In a pair of locking pliers this link is the strut that holds the jaws shut, carrying 19.4 kN at the proof load. From its pivot as datum (6.35 mm shank, between handle walls 5.4 mm apart), with x along the link, its far end must rock about a centre at x = 72.7 while pushing on the flat end of an adjusting screw; when locked, the link stands 22.5 degrees to the screw's axis, and a flat floor 6.3 mm to the +y side of that axis takes the side thrust. The link reaches out through a 5.6 mm slot, behind whose lips an 8 mm long, 3 mm pin in the link must run; a release lever bears on its −y edge near x = 40, and when the link has folded 75 degrees it must stop on the handle's half-round floor, 13.15 mm from the pivot. We need 200,000 a year, for damp surroundings.

The far end has to touch the screw and the floor together at every angle, so it is a round heel of 6.3 mm radius about the rocking centre. The rest is a flat bar, blanked from 5 mm C45, hardened and nickel plated. At 5 mm it has 0.2 mm a side in the handle and 0.3 mm in the slot.

The bar is about 12 mm wide, so the proof load gives 19,400 / (5 × 12) = 320 MPa in compression. At the pin's hole about 9.5 mm of width is left, which makes 19,400 / (5 × 9.5) = 410 MPa, and the pivot's shank presses on its hole with 19,400 / (5 × 6.35) = 610 MPa. Unhardened C45 yields at about 350 MPa and would give way; hardened and tempered to about 40 HRC it yields at about 1,000 MPa, and the bar and both holes hold.

The heel is pressed much harder, as it meets the flat end of the screw on a line only 5 mm long. The screw takes 19,400 × cos 22.5° = 17,900 N, which on a 6.3 mm radius gives a peak of about 4,600 MPa by Hertz's formula. Steel of 40 HRC dents at that: at about three times its yield, the line spreads to a strip some 17,900 / (5 × 3,000) = 1.2 mm wide. So the proof load will leave a small flat on the heel, and samples must show that the link still rocks and locks after it.

The pin's hole is 2.8 mm off the centreline, toward the lips that keep the pin in. At 3 mm it is smaller than the sheet is thick, so it is drilled, not punched.

Behind the pivot the nose reaches 13.15 mm and makes the opening stop. Its edges are shaved to a 2.5 mm radius, because a square edge would catch the sides of the half-round floor first.

The model, in FreeCAD:

```python
"""Toggle link."""

from math import dist, sqrt
import FreeCAD as App
import Part
from FreeCAD import Vector

LINK_PIVOT = (-27.8, 111.5)
HEEL_SEAT = (0, 44.3)  # centre of the link's round heel; the locked toggle stands 1 past dead centre
FIXED_SHEET = 2.5
RIVET = (6.35, 6.5, 8.2, 2.2)
TUBE_X = 8.8
LINK_W = 2 * (TUBE_X - FIXED_SHEET)  # its round heel bears on the tube's floor and on the screw's end
LINK_T, LINK_TAPER = 5, 1
LINK_L = dist(LINK_PIVOT, HEEL_SEAT)
LINK_NOSE, NOSE_FACES, NOSE_REACH = [(-2.5, -LINK_W / 2, 6), (-19.4, LINK_W / 2, 2.6)], 189.5, 13.15
PIN_AT = (LINK_L - 1, -2.8)
PIN_D = 3


def link_blank():
    z = -LINK_T / 2
    heel = Vector(LINK_L, 0, z)
    nose = [Vector(x, y, z) for x, y, _ in LINK_NOSE]

    # the tapered edge runs into the round heel at this corner
    along = (Vector(LINK_L, LINK_TAPER - LINK_W / 2, z) - nose[0]).normalize()
    foot = nose[0] + along * (heel - nose[0]).dot(along)
    corner = foot - along * sqrt((LINK_W / 2) ** 2 - (heel - foot).Length ** 2)

    top = heel + Vector(0, LINK_W / 2, 0)
    sides = Part.makePolygon([corner, *nose, top])
    round_heel = Part.Arc(top, heel + Vector(LINK_W / 2, 0, 0), corner).toShape()
    blank = Part.Face(Part.Wire([*sides.Edges, round_heel])).extrude(Vector(0, 0, LINK_T))

    for x, y, radius in [*LINK_NOSE, (corner.x, corner.y, LINK_T)]:
        middle = Vector(x, y, 0)
        edge = min(blank.Edges, key=lambda e: e.CenterOfMass.distanceToPoint(middle))
        blank = blank.makeFillet(radius, [edge])
    return blank


def nose_edges():
    """What is shaved off both edges of the nose, so that it lies round in the handle's floor."""
    x = NOSE_REACH - LINK_T / 2
    y = -LINK_W
    start, end = Vector(x, y, -LINK_T / 2), Vector(x, y, LINK_T / 2)
    arc = Part.Arc(start, Vector(NOSE_REACH, y, 0), end).toShape()
    lines = Part.makePolygon([
        end,
        Vector(x, y, LINK_T),
        Vector(x + LINK_T, y, LINK_T),
        Vector(x + LINK_T, y, -LINK_T),
        Vector(x, y, -LINK_T),
        start,
    ])
    edges = Part.Face(Part.Wire([arc, *lines.Edges])).extrude(Vector(0, 2 * LINK_W, 0))
    return edges.rotated(Vector(0, 0, 0), Vector(0, 0, 1), NOSE_FACES)


rivet_hole = Part.makeCylinder(RIVET[1] / 2, LINK_T, Vector(0, 0, -LINK_T / 2))
pin_hole = Part.makeCylinder(PIN_D / 2, LINK_T, Vector(*PIN_AT, -LINK_T / 2))
link = link_blank().cut(nose_edges()).cut(rivet_hole).cut(pin_hole)

result = link
Part.show(result)
```
